- A fan blows upward through a hole in a ledge beside a basin of disinfectant. This part keeps liquid on the ledge from running down into the fan.
- Datum: the ledge's top face and the hole's axis, in mm.
- Ledge: HDPE, 4 thick, hole 57 across. Its rear wall rises 36 from the axis, with a radius of 8 at the foot. The joint must be tight for good.
- Fan: 60 square, under the ledge, with a 57 bore. Struts cross its outlet, flush with the face that meets the ledge. Its four screws stand on a 50 mm square, on sealing washers 9 across.
- Tank: its flat underside is 23 above the ledge. The air must escape sideways beneath it.
- Liquid: up to 4 deep on the ledge when the basin overflows, plus splashes as the robot brakes.
- No load except its own joint. One per robot, 300 a year.

Height is a compromise between water and air. At 12 mm the rim stands 8 above the deepest overflow, and 11 remain below the tank. Through that gap the air has π × 53 × 11 = 1,830 mm² to escape, against 2,210 mm² in the ring's bore. A taller rim would throttle the fan further.

The ledge is HDPE, which glue hardly holds, so the ring is HDPE too and is spin welded. That calls for a round part, which a lathe makes from bar in one setup.

A spigot of 56.8 centres it in the hole. The weld melts about 0.5 off the shoulder, so a spigot as long as the ledge is thick would come out that far below and hold the fan's struts off the ledge. The ring is therefore turned 12.5 high and the spigot 3 long: once welded, the rim stands at 12 and the spigot ends 0.5 short of the fan. The ring above is 61 across, which gives a weld shoulder of 2 mm and just clears the screws' washers, by 0.35, so the weld's bead must be pared off beside them. At the rear the shoulder wouldn't lie flat on the ledge as moulded: the radius at the wall's foot starts 28.3 from the axis and has risen 0.3 at the ring's edge. The ledge's designer is asked to have it spot-faced level round the hole, 62 across, before the ring is welded. The bore of 53 leaves a 4 mm wall in the ring and about 2 mm in the spigot.

The part in build123d (millimetres):

```python
"""Fan kerb. z = 0 is its rim; it is welded on the ledge the other way up."""

from build123d import *

SPIGOT_L = 3  # the weld sinks it to 3.5, in a ledge 4 thick
FAN_BORE = 57
KERB_D, KERB_BORE, KERB_H = 61, 53, 12.5  # the ring's outside, bore and height, of which the weld melts 0.5


def turned(profile):
    """A body of revolution about z, from (radius, z) corners."""
    with BuildPart() as body:
        with BuildSketch(Plane.XZ):
            Polygon(*profile, align=None)
        revolve(axis=Axis.Z)
    return body.part


def spigot(hole, shoulder, z):
    """The end of a fitting that is spin welded in a hole of the wall, from its tip to the rim of its shoulder at height z."""
    return [(hole / 2 - 0.6, z + SPIGOT_L), (hole / 2 - 0.1, z + SPIGOT_L - 0.5), (hole / 2 - 0.1, z), (shoulder / 2, z)]


KERB_OUTLINE = spigot(FAN_BORE, KERB_D, KERB_H) + [(KERB_D / 2, 0)]

with BuildPart() as kerb:
    add(turned([(KERB_BORE / 2, KERB_H + SPIGOT_L)] + KERB_OUTLINE + [(KERB_BORE / 2, 0)]))

result = kerb.part
```
